A clockwork tin figure needs a fixed right arm that reaches forward and ends in a claw. It also frames the place where the winding key goes in. Measure from the key's axis: the arm lies flat against a 0.25 mm shell, curved to a radius of 38 mm, with two slots, 6.1 × 1.1 mm, centred 10.5 mm above and below that axis. The shell also curves gently in height, so at the slots its skin lies 0.4 to 0.5 mm behind the arm. The key's round stem is 7.5 mm across and must turn freely. The arm may reach 50 mm forward and 25 mm down. It grips nothing, but people will pick the figure, which weighs up to 1.8 N, up by it now and then. Volume is 30,000 a year.

The arm is a flat shape with two fixings in line, so one stamping does it: 0.6 mm DC01, painted silver. That is thicker than the shell it hangs on, because the claw stands free and gets knocked.

The shoulder surrounds the key's axis with a 10 mm hole, 1.25 mm clear of the stem. Above and below it a tab 5.6 mm wide bends back through the shell's slot and is folded over inside by 86°. The two tabs are 21 mm apart across the shoulder and keep the arm from turning.

Between shoulder and claw the plate narrows to about 12 mm. Even without a rib, 1.8 N across the claw's tip gives 1.8 × 32/0.7 = 82 MPa there. Beside the keyhole, just ahead of the tabs, it is more: 11.1 mm of plate is left and the lever is 39 mm, so 1.8 × 39/0.67 = 105 MPa. DC01 yields at about 140 MPa or above, so both places hold. A rib about 16 mm long and 0.8 mm high stiffens this neck. The claw ends about 42 mm forward, with rounded tips for bare hands.

The model, in CadQuery:

```python
"""Right arm. The key's axis is z; +x is forward, +y up and +z away from the shell, which the plate's back touches at z = 0."""

from math import cos, radians, sin, tan
import cadquery as cq

KEYHOLE_D = 10
ARM_T = 0.6
ARM_TAB_AT = 9.8
ARM_BEND_R = 0.4
ARM_TAB = (5.6, 0.2, 2.4, 86, ARM_T, ARM_BEND_R)  # width, stem, leaf, angle of the fold, gauge, inside radius
ARM_OUTLINE = [(-9.8, 9.7, 9.6), (4.6, 9.7, 3), (10, 3.7, 14), (22, 3.7, 12), (29.5, 11.4, 7.5), (39, 8.4, 9), (41.4, 2, 1.7), (38, 1, 1.3),
               (34.5, 4.9, 5), (26.1, 4.2, 5.5), (26.2, -11.2, 6.3), (37.6, -11.8, 5), (37.9, -4.3, 1.7), (41.7, -4.3, 1.8), (41.6, -17.6, 8.8),
               (26.8, -17.6, 9), (19, -7.9, 14), (7.5, -7.9, 9), (3.8, -9.7, 3), (-9.8, -9.7, 9.6)]
RIB_AT, RIB_L, RIB_W, RIB_H, RIB_DROOP = (15.5, -2.3), 14.6, 1.4, 0.8, 3.5


def polar(r, angle):
    return cq.Vector(r * cos(radians(angle)), r * sin(radians(angle)))


def rounded(corners):
    """A flat outline through (x, y, corner radius)."""
    points, rounds = [cq.Vector(x, y) for x, y, _ in corners], []
    for k, (_, _, r) in enumerate(corners):
        at = points[k]
        a, b = (points[k - 1] - at).normalized(), (points[(k + 1) % len(points)] - at).normalized()
        half = a.getAngle(b) / 2
        rounds.append((at + a * (r / tan(half)), at + (a + b).normalized() * (r / sin(half) - r), at + b * (r / tan(half))))
    last = rounds[-1][2]
    outline = cq.Workplane("XY").moveTo(last.x, last.y)
    for start, middle, end in rounds:
        if (start - last).Length > 1e-4:
            outline = outline.lineTo(start.x, start.y)
        outline = outline.threePointArc(middle, end)
        last = end
    return outline.close()


def tab_corners(size):
    """What is trimmed off to round that tab's tip."""
    width, stem, leaf, angle, t, r = size
    tip_r = min(width / 2 - 0.1, leaf - 0.3)
    way, middle = polar(1, angle - 90), r + t / 2
    at = cq.Vector(middle, -stem) + polar(middle, 180 + angle) + way * (leaf - tip_r)
    plane = cq.Plane(origin=(at.x, 0, at.y), xDir=(way.x, 0, way.y), normal=(way.y, 0, -way.x))
    tip = cq.Sketch().rect(2 * tip_r + 0.02, width).vertices().fillet(tip_r)
    return (
        cq.Workplane(plane)
        .rect(tip_r + 1, width + 2, centered=(False, True))
        .extrude(t / 2 + 0.25, both=True)
        .cut(cq.Workplane(plane).placeSketch(tip).extrude(t + 0.5, both=True))
    )


def tab(size):
    """A tab that bends down from the plate's edge, with its stem's top at the origin, and folds out toward +x."""
    width, stem, leaf, angle, t, r = size
    middle = r + t / 2
    centre, bend = cq.Vector(middle, -stem), cq.Vector(-middle, 0)
    inner, outer = ([centre + polar(radius, 180 + angle * k / 2) for k in range(3)] for radius in (r, r + t))
    way = polar(leaf, angle - 90)
    inner_tip, outer_tip = inner[2] + way, outer[2] + way
    return (
        cq.Workplane("XZ")
        .moveTo(t / 2, -stem)
        .lineTo(t / 2, 0)
        .threePointArc(bend + polar(r + t, 45), (-middle, r + t))
        .lineTo(-middle - t, r + t)
        .lineTo(-middle - t, r)
        .lineTo(-middle, r)
        .threePointArc(bend + polar(r, 45), (-t / 2, 0))
        .lineTo(-t / 2, -stem)
        .threePointArc(outer[1], outer[2])
        .lineTo(outer_tip.x, outer_tip.y)
        .lineTo(inner_tip.x, inner_tip.y)
        .lineTo(inner[2].x, inner[2].y)
        .threePointArc(inner[1], inner[0])
        .close()
        .extrude(width / 2, both=True)
        .cut(tab_corners(size))
    )


def pad(length, width, corner, height):
    """An emboss: a flat top of these sizes at that height, with walls of 45 degrees."""
    base = cq.Sketch().rect(length + 2 * height, width + 2 * height).vertices().fillet(corner + height)
    return cq.Workplane("XY").placeSketch(base).extrude(height, taper=45)


plate = rounded(ARM_OUTLINE).extrude(ARM_T)
plate = plate.cut(cq.Workplane("XY").circle(KEYHOLE_D / 2).extrude(ARM_T))

rib = pad(RIB_L, RIB_W, RIB_W / 2 - 0.05, RIB_H).rotate((0, 0, 0), (0, 0, 1), -RIB_DROOP).translate((*RIB_AT, 0))
plate = plate.union(rib.translate((0, 0, ARM_T))).cut(rib)

arm_tab = tab(ARM_TAB).translate((ARM_TAB_AT + ARM_BEND_R + ARM_T / 2, 0, -ARM_BEND_R))
for angle in (90, 270):
    plate = plate.union(arm_tab.rotate((0, 0, 0), (0, 0, 1), angle))

result = plate
```
